Two suspension springs of one axle on an outdoor robot push up against this cross member. It lies across an open-topped steel body, 210 mm over its 3 mm sides, flush with their top edges; the sides may be notched 22 mm deep. Measured from the centre line and those top edges, each shock swings on a lengthwise 8 mm bolt 128 mm out and 38 mm down, and its pivot stack is 29.9 mm wide. Each shock pushes with up to 1.6 kN, leaning inward by about 34 degrees.

Payload posts of 20 mm diameter stand on top, 72 mm to each side, each held by an M5 screw from above; a cable clip hangs from another M5 screw 54 mm to the left. The robot works in rain and mud, and 400 are needed a year.

The member must reach past the body's sides and grip each pivot from both faces. A channel of 3 mm S235, laser-cut and folded, does both. It is 36.2 mm wide outside and 30.2 inside, so the 29.9 mm stack slides in and the bolt draws the cheeks on to it.

Between the sides the channel is 22 mm deep, to suit the notches. Outside them its cheeks run down to 46.5 mm, which leaves 8.5 mm below each bolt's centre.

The upward part of the push is 1.6 x cos 34° = 1.3 kN, 23 mm outside the body: 30 N m. The shallow section has a modulus of about 690 mm³, so it bears some 43 MPa, before the inward push relieves it.

Three 7 mm holes in the top take M5 weld nuts. The 8.1 mm pivot holes are drilled in line after welding, as heat would move them.

The model, in CadQuery:

```python
"""Shock tower. z is the height above the ground, and the body's top edges lie at z = 314; y runs from the centre line to the robot's right."""

import cadquery as cq

RAIL_Y = 72
BODY_Y = 105
BODY_Z = (153, 314)
BEND_R = 3
WELD_NUTS = {4: (9, 3.5, 6), 5: (10, 4, 7), 6: (11, 5, 8)}  # DIN 929: flats, height, hole in the sheet
NUT_HOLE = {size: hole for size, (_, _, hole) in WELD_NUTS.items()}
TOWER_Y, TOWER_DEPTH = 139, 22
CLIP_SCREW_Y = -54
SHOCK_TOP = (128, 276)
BRACKET_W = 36.2
BRACKET_T = 3


def rounded_block(width, z0, z1, radius):
    """A block as long as the tower, with its two long top edges rounded."""
    return (
        cq.Workplane("XY", origin=(0, 0, z0))
        .box(width, 2 * TOWER_Y, z1 - z0, centered=(True, True, False))
        .edges("|Y and >Z")
        .fillet(radius)
    )


w, top, (eye_y, eye_z) = BRACKET_W / 2, BODY_Z[1], SHOCK_TOP
half = [(TOWER_Y, top + 1), (TOWER_Y, eye_z - 8.5), (eye_y - 11, eye_z - 8.5), (BODY_Y + 3, top - TOWER_DEPTH)]

# Bent sheet, open downwards
channel = rounded_block(BRACKET_W, eye_z - 12, top, BEND_R + BRACKET_T).cut(
    rounded_block(BRACKET_W - 2 * BRACKET_T, eye_z - 12, top - BRACKET_T, BEND_R)
)

# Side view, with a leg at each end
side = (
    cq.Workplane("YZ")
    .polyline([*half, *[(-y, z) for y, z in reversed(half)]])
    .close()
    .extrude(w + 1, both=True)
    .edges("|X and <Z")
    .fillet(7)
    .edges("|X")
    .edges(cq.selectors.BoxSelector((-w, -BODY_Y - 4, top - TOWER_DEPTH - 1), (w, BODY_Y + 4, top - TOWER_DEPTH + 1)))
    .fillet(2)
)

shock_holes = (
    cq.Workplane("YZ")
    .pushPoints([(-eye_y, eye_z), (eye_y, eye_z)])
    .circle(8.1 / 2)
    .extrude(w + 1, both=True)
)
nut_holes = (
    cq.Workplane("XY", origin=(0, 0, top))
    .pushPoints([(0, y) for y in (-RAIL_Y, CLIP_SCREW_Y, RAIL_Y)])
    .circle(NUT_HOLE[5] / 2)
    .extrude(-BRACKET_T)
)

result = channel.intersect(side).cut(shock_holes).cut(nut_holes)
```
